The right front arm of a folding drone carries a rotor and swings 110° between two stops. Take z up the hinge axis from the arm's lower face, and x along the arm. The motor base, 23.4 mm wide with three M2 screws on a 6.8 mm radius, sits at (129.4, 6, -3), tilted 7° toward -y; a landing leg joins below it at z = -10.8. The root turns in a 12.1 mm slot, under a 12 x 0.5 mm washer and on a 2.5 mm pin. From below it takes a 7.3 mm journal, 1.2 mm high, then a sliding cam with crossed keys, 8.8 x 2 mm, and a spring 6.8 mm wide outside, 4.6 mm inside and 6.4 mm long. Stops bear on its sides above z = 7.9, within 10 mm of the axis. A 2.7 mm wire bundle runs from root to motor, and two thin leads run beside it and on into the leg. Thrust is 6.8 N; handling adds 25 N sideways at the rotor. We need 300,000 a year.

Stiffness for its weight and a cheap complex root decide this piece: injection-moulded PA6-GF30. The mould parts along the shank's ridges; slides form the root's bore and the motor's pod.

The shank is about 13 mm high and 7 mm wide, tall because thrust bends it upward. It is an open channel, so the wires are laid in from the side. Its web is 1.2 mm thick; its upper and lower edges, which carry the bending, reach 3.6 mm at the ridges. They set the cooling time, and sink unless the mould packs them well. A step round its edge seats a 1 mm cover that closes the section.

The root is a barrel 12.4 mm wide and 11.4 mm high, which leaves the washer its 0.5 mm in the slot, and 0.2 mm of play under the arm. A 4.4 mm boss hangs from the bore's floor into the spring. It centres the spring and lengthens the pin's bearing to 5.2 mm, twice the pin's width. That bearing is finished to 2.53 mm after moulding, as it takes the side load when the arm is pushed on against its stop.

The pod is 23.6 mm wide, with a 1.5 mm floor under the motor, and opens downward for the leg.

The part in CadQuery (millimetres):

```python
"""Front arm right."""

import math
import cadquery as cq

WALL, DRAFT, SEAM = 1.2, 0.6, 0.1
CLEAR = 1.9
HEAD_ROOM = 3.5
M2 = 2
FRONT_SWEEP = 68.7
FRONT_FOLD = 110
BARREL_D = 12.4
BARREL_H = 11.4
HINGE_BORE = 7.4
HINGE_PIN = 2.5
CAM_RISE = 1
CAM_REST = 0.4
SLIDER_T = 1
SLIDER_KEYS = (8.8, 2, 4)
FRONT_CAM_S = 1.2
PIN_LAND = HINGE_PIN + 0.03
PIN_BOSS = (4.36, 3.5)
FRONT_SPRING = dict(fitted_length=6.4)
WASHER = (6.4, 12, 0.5)
FRONT_SHANK = {
    1: [(-5.5, 5.4), (0.5, 11.1), (0, 0.8)], 8: [(-8, 2.8), (0.4, 11.2), (0.05, 1.2)], 16: [(-9.2, -1.3), (-0.3, 11.2), (0.2, 1.9)],
    26: [(-9.4, -2.6), (-2.7, 10.7), (0.27, 2.2)], 66: [(-9.4, -2.6), (-7.2, 6.1), (0.27, 2.2)], 106: [(-9.4, -2.6), (-11.7, 1.5), (0.27, 2.2)],
    114: [(-10.4, -1.6), (-12.4, 0.3), (0.12, 1.8)], 123: [(-14.2, 2.2), (-12.4, -0.2), (0, 1.2)],
}
FRONT_SEAT, FRONT_SEAT_ROLL, FRONT_SPLIT = (129.4, -6, -3), -7, -10.8
POD_D = 23.6
SEAT_T = 1.5
FRONT_COVER = (13, 114)
COVER_T = 1
COVER_MARGIN = 0.7
LEG_START = -18
LEG_SCREWS = [(3.2, 10.1, 1.2), (1.2, -10.5, 4)]
MOTOR_SCREW_R = 6.8
WIRE_HOLE_R = 8.6
FRONT_MOTOR = cq.Plane.XY(origin=FRONT_SEAT).rotated((FRONT_SEAT_ROLL, 0, 0))
LEG = (*FRONT_SEAT[:2], FRONT_SPLIT)
SLIDER_S = CAM_REST + CAM_RISE + 0.05
SPRING_S = SLIDER_S + SLIDER_T
SLOT_H = BARREL_H + WASHER[2]
TAPER = math.tan(math.radians(DRAFT))


def inset(points, by):
    """The counterclockwise polygon drawn in on all sides."""
    moved = []
    for a, c, b in zip([points[-1], *points], points, [*points[1:], points[0]]):
        m, n = (cq.Vector(p[1] - q[1], q[0] - p[0], 0).normalized() for p, q in ((a, c), (c, b)))
        step = (m + n) * (by / (1 + m.dot(n)))
        moved.append((c[0] + step.x, c[1] + step.y))
    return moved


def polar(r, angle):
    return r * math.cos(math.radians(angle)), r * math.sin(math.radians(angle))


def turned(profile):
    """A half section (radius, z) revolved about Z."""
    return cq.Workplane("XZ").polyline(profile).close().revolve(360, (0, 0, 0), (0, 1, 0))


def post(d, z0, z1, draft=0):
    """A round boss or hole of diameter d at z0, narrowing toward z1 by the draft."""
    return turned([(0, z0), (d / 2, z0), (d / 2 - abs(z1 - z0) * math.tan(math.radians(draft)), z1), (0, z1)])


def between(table, count):
    """The table's rows at even steps of x, on curves that pass through them and never overshoot."""
    xs, rows = list(table), [[v for p in row for v in p] for row in table.values()]
    rates = [[(v - u) / (x1 - x0) for u, v in zip(a, b)] for a, b, x0, x1 in zip(rows, rows[1:], xs, xs[1:])]
    slopes = [rates[0], *([2 * p * q / (p + q) if p * q > 0 else 0 for p, q in zip(a, b)] for a, b in zip(rates, rates[1:])), rates[-1]]
    for i in range(count):
        x = xs[0] + (xs[-1] - xs[0]) * i / (count - 1)
        k = min(sum(x >= s for s in xs) - 1, len(xs) - 2)
        h = xs[k + 1] - xs[k]
        t = (x - xs[k]) / h
        row = [(1 + 2 * t) * (1 - t) ** 2 * a + t * (1 - t) ** 2 * h * p + t * t * (3 - 2 * t) * b + t * t * (t - 1) * h * q
               for a, b, p, q in zip(rows[k], rows[k + 1], slopes[k], slopes[k + 1])]
        yield x, list(zip(row[::2], row[1::2]))


def curve(poles):
    """The quadratic spline that these poles pull on; it starts and ends on the outer two."""
    middles = [(a + b) * 0.5 for a, b in zip(poles[1:-1], poles[2:-1])]
    joints = [poles[0], *middles, poles[-1]]
    points = [poles[0]]
    for a, c, b in zip(joints, poles[1:-1], joints[1:]):
        points += [a * (1 - t) ** 2 + c * (2 * t * (1 - t)) + b * t ** 2 for t in (0.25, 0.5, 0.75, 1.0)]
    return cq.Edge.makeSpline(points, parameters=[i / 4 for i in range(len(points))])


def eased(points, rounds):
    """Poles for a polyline whose corners are blended over about these lengths."""
    poles = [points[0]]
    for a, c, b, r in zip(points, points[1:], points[2:], rounds):
        before, after = (c + (p - c) * (0.42 * math.tanh(r / 0.42 / (p - c).Length)) for p in (a, b))
        poles += [before, c, after]
    return [*poles, points[-1]]


def shank_rows(table):
    """For each station: its sizes, and a function that places (y, z) in the leaning section."""
    for x, ((y0, y1), (z0, z1), (lean, bevel)) in between(table, 42):
        yield y0, y1, z0, z1, bevel, lambda y, z: cq.Vector(x, y - lean * (z - (z0 + z1) / 2), z)


def shank(table):
    sections = []
    for y0, y1, z0, z1, bevel, at in shank_rows(table):
        ridge, fall = (y0 + y1) / 2, 0.13 * ((y1 - y0) / 2 - bevel)
        upper, lower = ([at(y1, z + way * bevel), at(y1 - bevel, z + way * fall), at(ridge, z), at(y0 + bevel, z + way * fall), at(y0, z + 1.4 * way * bevel)]
                        for z, way in ((z1, -1), (z0, 1)))
        poles = eased([*upper, *lower[::-1]], [0.8] * 8)
        sections.append(cq.Wire.assembleEdges([curve(poles), cq.Edge.makeLine(poles[-1], poles[0])]))
    return cq.Workplane(obj=cq.Solid.makeLoft(sections))


def layer(table, outer, inner):
    """What lies between two depths under the shank's rear face; a negative inner depth counts from its front face."""
    sections = []
    for y0, y1, z0, z1, _, at in shank_rows(table):
        near, far = y1 - outer, y1 - inner if inner > 0 else y0 - inner
        sections.append(cq.Wire.makePolygon([at(near, z0), at(near, z1), at(far, z1), at(far, z0)], close=True))
    return cq.Workplane(obj=cq.Solid.makeLoft(sections))


def hatch(table, span, by):
    """The outline of the wire channel's cover, drawn in by so much and carried through the shank with draft, along the mould's pull."""
    rows = [(x, z0 + bevel + COVER_MARGIN, z1 - bevel - COVER_MARGIN) for x, (_, (z0, z1), (_, bevel)) in table.items() if span[0] + 8 < x < span[1] - 5]
    ends = [min(between(table, 125), key=lambda row: abs(row[0] - x))[1] for x in span]
    first, last = ((x, z0 + bevel + COVER_MARGIN, z1 - bevel - COVER_MARGIN) for x, (_, (z0, z1), (_, bevel)) in zip(span, ends))
    rows = [first, rows[0], rows[-1], last]
    points = [*((x, z) for x, z, _ in rows), *((x, z) for x, _, z in rows[::-1])]
    rear = table[rows[1][0]][0][1]
    sections = [cq.Wire.makePolygon([cq.Vector(x, rear + dy, z) for x, z in inset(points, by - 1.5 * TAPER * dy)], close=True) for dy in (8, -10)]
    return cq.Workplane(obj=cq.Solid.makeLoft(sections, True))


def motor_holes():
    """In the seat of a pod: for the screws, the shaft's clip and the wires."""
    return [*((*polar(MOTOR_SCREW_R, 120 * k), M2 + 0.4) for k in range(3)), (0, 0, 7), (-WIRE_HOLE_R, 0, 3)]


def slider_bore(mouth, floor, turn, cam):
    """The bore for a hinge's journal, sliding cam and spring, with four slots for the cam's keys."""
    end = cam + SLIDER_S + SLIDER_KEYS[2] + CAM_RISE
    slots = (
        cq.Workplane("XY", origin=(0, 0, mouth - 1))
        .rect(SLIDER_KEYS[0] + 0.3, SLIDER_KEYS[1] + 0.25)
        .extrude(end - (mouth - 1), taper=DRAFT)
    )
    return (
        post(HINGE_BORE + 0.02, mouth - 1, floor, DRAFT)
        .union(slots.rotate((0, 0, 0), (0, 0, 1), turn))
        .union(slots.rotate((0, 0, 0), (0, 0, 1), turn + 90))
    )


def root_pocket():
    """The way of the wires from the channel to the front of the barrel."""
    return (
        cq.Workplane("XY", origin=(0, 0, -2))
        .polyline([(1.4, -6.4), (5.3, -9.3), (8.6, -5.6), (15.5, -6), (15.5, -3.4), (7, 0.2), (5.3, -2.4), (3.8, -5.1)])
        .close()
        .extrude(9.6, taper=1)
    )


def leg_tab_room():
    """The room between the pod's two screw pads."""
    (_, rear, _), (_, front, _) = LEG_SCREWS
    rear, front = rear - 1, front + 1
    return (
        cq.Workplane("YZ")
        .polyline([(rear + 0.15, -12), (rear - 0.1, 9), (front + 0.1, 9), (front - 0.15, -12)])
        .close()
        .extrude(20, both=True)
    )


def front_pod_room():
    under_seat = cq.Workplane(FRONT_MOTOR).workplane(offset=-SEAT_T).rect(30, 30).extrude(SEAT_T + 10)
    pads = (
        cq.Workplane("XY", origin=(0, 0, -4))
        .pushPoints([(u, v) for u, v, _ in LEG_SCREWS])
        .rect(5.4, 9)
        .extrude(16, taper=-DRAFT)
        .cut(leg_tab_room())
    )
    wire_way = (
        cq.Workplane("XY", origin=(0, 0, -3))
        .polyline([(-17, -1.8), (-13, -2.5), (-8, -5), (-8, 5), (-13, 2.5), (-17, 1.8)])
        .close()
        .extrude(8.5, taper=1)
    )
    room = (
        post(POD_D - 2 * WALL, -3, 12, DRAFT)
        .translate(LEG)
        .cut(under_seat)
        .cut(pads.translate(LEG))
        .union(wire_way.translate(LEG))
    )
    for u, v, d in motor_holes():
        at = FRONT_MOTOR.toWorldCoords((u, v, -SEAT_T / 2)).toTuple()
        room = room.union(cq.Workplane("XY", origin=at).circle(d / 2).extrude(1.6, both=True))
    return room


# The shank with the hinge's barrel and the motor's pod
r, spigot = BARREL_D / 2, WASHER[0] / 2 - 0.05
floor, top = FRONT_CAM_S + SPRING_S + FRONT_SPRING["fitted_length"], SLOT_H - 0.15
barrel = turned([(0, 0), (r - 0.3, 0), (r, 0.3), (r, BARREL_H), (spigot, BARREL_H), (spigot, top), (0, top)])
pod = post(POD_D, FRONT_SPLIT - 2, 0).translate((*FRONT_SEAT[:2], 0))
arm = shank(FRONT_SHANK).union(barrel).union(pod)

# What is cut off the front arm for its motor and its leg
motor_seat = post(POD_D + 0.5, 0, 40, -8).rotate((0, 0, 0), (1, 0, 0), FRONT_SEAT_ROLL).translate(FRONT_SEAT)
leg_x = LEG_START - SEAM
leg_seat = (
    cq.Workplane("XZ")
    .polyline([(leg_x, 0), (20, 0), (20, -40), (leg_x - 40 * math.tan(math.radians(8)), -40)])
    .close()
    .extrude(20, both=True)
    .rotate((0, 0, 0), (1, 0, 0), FRONT_SEAT_ROLL)
    .translate(LEG)
)
arm = arm.cut(motor_seat).cut(leg_seat)

# The wire channel and the seat of its cover
cover_seat = layer(FRONT_SHANK, -1, COVER_T).intersect(hatch(FRONT_SHANK, FRONT_COVER, -0.05))
trough = layer(FRONT_SHANK, 0.5, -WALL).intersect(hatch(FRONT_SHANK, FRONT_COVER, 0.7))
arm = arm.cut(cover_seat).cut(trough).cut(front_pod_room()).cut(root_pocket())

bore = slider_bore(0, floor, 90 - FRONT_FOLD / 2 - FRONT_SWEEP, FRONT_CAM_S)
bore = bore.cut(post(PIN_BOSS[0], floor, floor - PIN_BOSS[1], DRAFT))  # it holds the spring, and lengthens the pin's land
arm = arm.cut(bore)

# Where the two screws bear that hold a leg, from the middle of the pod's seam
for at in LEG_SCREWS:
    bearing = cq.Plane(origin=at, xDir=(1, 0, 0), normal=(0, at[1], 0))
    head = cq.Workplane(bearing).circle(HEAD_ROOM / 2).extrude(3)
    screw = cq.Workplane(bearing).circle(CLEAR / 2).extrude(-2.5)
    arm = arm.cut(head.union(screw).translate(LEG))

# The pin's land
arm = arm.cut(post(PIN_LAND, SLOT_H, SLOT_H - (BARREL_H - 3)))

result = arm.mirror("XZ")
```
